We need the upright that carries one end of a slanted tube rack and stands on the bench. Take the middle of its foot as datum, x forward and z up, in mm.

Three cross plates in 2 mm 5052 aluminium are welded to its inner face. Their turned-up ends stop 0.15 short of it at the top edge and 0.5 at the bend, and between the welds this seam stays open for rinsing. Each end faces a strip 76 long and 8 wide, which falls forward at 45 degrees. The top edge of the first runs from (0.4, 106.6) to (54.1, 52.9). The other two lie 31 and 62 deeper, square to the slope. The upright must back all three strips, and may not stand in front of the first one's top edge, where hands pass.

Worst load is 92 N downward. Stay within 125 deep and 120 high, and under 60 g. The outer face must be flat and smooth. Expect boiling water, a 121 °C autoclave and ethanol. We use 4,000 a year.

The strips fix most of the outline. Their top edge gives a 45 degree front slope, and their rear ends lie along a second slope at right angles to it. I join the two at an apex 107 mm up and drop uprights from 52 mm, which makes a symmetrical gable 110 mm deep. It backs all three strips, and one outline serves either end of the rack.

The cross plates are 5052, so I use 5052-H32, which welds to them from the inside, with nothing through the outer face. At 2 mm it matches their thickness for welding and weighs 47 g. The load is small: 92 N on 104 mm of straight foot is 0.44 MPa.

It is a single laser cut with no holes or bends. Corners have a 3 mm radius for the hand. The apex has only 0.5 mm, because the first strip starts 0.5 mm down the slope and a larger radius would cut behind it.

CAD program (build123d, mm):

```python
"""End plate, drawn flat. From the middle of the foot, x is forward and y is up (the brief's z); z runs through the sheet."""

from math import radians, tan
from build123d import *

SHEET = 2
DEPTH = 110
HEIGHT = 107
SLOPE = 45
SHOULDER = HEIGHT - DEPTH / 2 * tan(radians(SLOPE))
CORNER_R, APEX_R = 3, 0.5

with BuildPart() as plate:
    with BuildSketch() as gable:
        Polygon((-DEPTH / 2, 0), (DEPTH / 2, 0), (DEPTH / 2, SHOULDER), (0, HEIGHT), (-DEPTH / 2, SHOULDER), align=None)
        fillet(gable.vertices().sort_by(Axis.Y)[:-1], CORNER_R)
        fillet(gable.vertices().sort_by(Axis.Y)[-1], APEX_R)
    extrude(amount=SHEET)

result = plate.part
```
